- Pushes an outer grip ring (146/152, 6 high) down over an inner one (140/146) with stretched tape between them, until their tops are flush.
- Datum: press axis, wheel's lower face.
- The operator puts the ring in from below. It must hang there by itself and let go once it grips the inner ring.
- Dies on the tape, inside diameter 140, must not be touched.
- Hub above: flange 62 across, pilot 24.96 × 3, six M5 threads on radius 25. A screw head, 13 across, hangs through its middle.
- It passes through a 204 window.
- Load: 625 N upward from the rings. It hangs on a 12 mm rod, so weight counts.
- Clean room air.
- 60 a year.

Ring and hub must share an axis, so the ring's recess and the hub's pilot are bored in one chucking, in 6061. The recess is 152.3 across and 5.5 deep, which leaves the ring 0.5 proud. Above it the bore narrows to 143. That shoulder covers the outer ring and the edge of the inner one, and so stops both flush.

The web lies 10.5 above the shoulder, clear of the dies. At 170 outside, the wheel has 17 a side in the window.

Six radial M3 threads, 3 above the lower face, take small ball plungers that hold the ring by a click.

To save weight, six pockets leave spokes 33 wide and 10 thick. Each carries 104 N over 43 mm, about 8 MPa. The pockets start outside the hub's flange, and the screws lie on the spokes with their heads sunk from below. The 25 mm centre bore lets the hub's screw head through.

CAD program (OpenSCAD, mm):

```openscad
// Press wheel.

$fn = 192;
eps = 0.01;

CLEAR = 5.5;         // M5
COUNTERBORE = 10;    // M5
EDGE = 0.5;  // the usual chamfer
RING_H = 6;
PLUNGER_D = 3;
WHEEL_D = 170;
WHEEL_H = 26;
WHEEL_WEB = 10;
WHEEL_BORE = 143;
WHEEL_EDGE = 1;
RECESS_D = 152.3;
RECESS_H = RING_H - 0.5;
SPOKES = 6;
SPOKE_W = 33;
POCKET_R = 70;
POCKET_NOSE = 7;
POCKET_CORNER = 3.5;
WHEEL_PLUNGERS = [for (k = [0 : SPOKES - 1]) k * 360 / SPOKES];
WHEEL_SCREWS = circle_of(25, SPOKES);
HUB_PILOT = 25;

web = WHEEL_H - WHEEL_WEB;
apex = SPOKE_W / 2 / sin(180 / SPOKES);

function polar(r, angle) = [r * cos(angle), r * sin(angle)];

function circle_of(r, count, start = 0) =
    [for (k = [0 : count - 1]) polar(r, start + k * 360 / count)];

// Depth of the counterbore for a socket cap screw.
function sink(size) = size + 0.3;

// A hole that goes down from the origin.
module drill(d, deep) {
    translate([0, 0, -deep])
        cylinder(d = d, h = deep + eps);
}

module counterbore(size, through) {
    drill(CLEAR, through + eps);
    drill(COUNTERBORE, sink(size));
}

// The opening between two spokes, with a round nose towards the hub.
module pocket() {
    offset(r = POCKET_CORNER)
        intersection() {
            circle(r = POCKET_R - POCKET_CORNER);
            offset(r = POCKET_NOSE - POCKET_CORNER)
                offset(delta = -POCKET_NOSE)
                    translate([0, apex])
                        polygon([
                            [0, 0],
                            polar(WHEEL_D, 90 - 180 / SPOKES),
                            polar(WHEEL_D, 90 + 180 / SPOKES)
                        ]);
        }
}

// The turned piece, from (radius, height) points.
module blank() {
    rotate_extrude()
        polygon([
            [HUB_PILOT / 2, web],
            [WHEEL_BORE / 2, web],
            [WHEEL_BORE / 2, RECESS_H],
            [RECESS_D / 2, RECESS_H],
            [RECESS_D / 2, EDGE],
            [RECESS_D / 2 + EDGE, 0],
            [WHEEL_D / 2 - WHEEL_EDGE, 0],
            [WHEEL_D / 2, WHEEL_EDGE],
            [WHEEL_D / 2, WHEEL_H - WHEEL_EDGE],
            [WHEEL_D / 2 - WHEEL_EDGE, WHEEL_H],
            [HUB_PILOT / 2, WHEEL_H]
        ]);
}

module wheel() {
    difference() {
        blank();

        for (k = [0 : SPOKES - 1])
            rotate([0, 0, k * 360 / SPOKES])
                translate([0, 0, web - eps])
                    linear_extrude(height = WHEEL_WEB + 2 * eps)
                        pocket();

        for (p = WHEEL_SCREWS)
            translate([p[0], p[1], web])
                rotate([180, 0, 0])
                    counterbore(5, WHEEL_WEB);

        for (a = WHEEL_PLUNGERS)
            rotate([0, 0, a])
                translate([WHEEL_D / 2, 0, RING_H / 2])
                    rotate([0, 90, 0])
                        drill(PLUNGER_D, (WHEEL_D - RECESS_D) / 2 + 1);
    }
}

wheel();
```
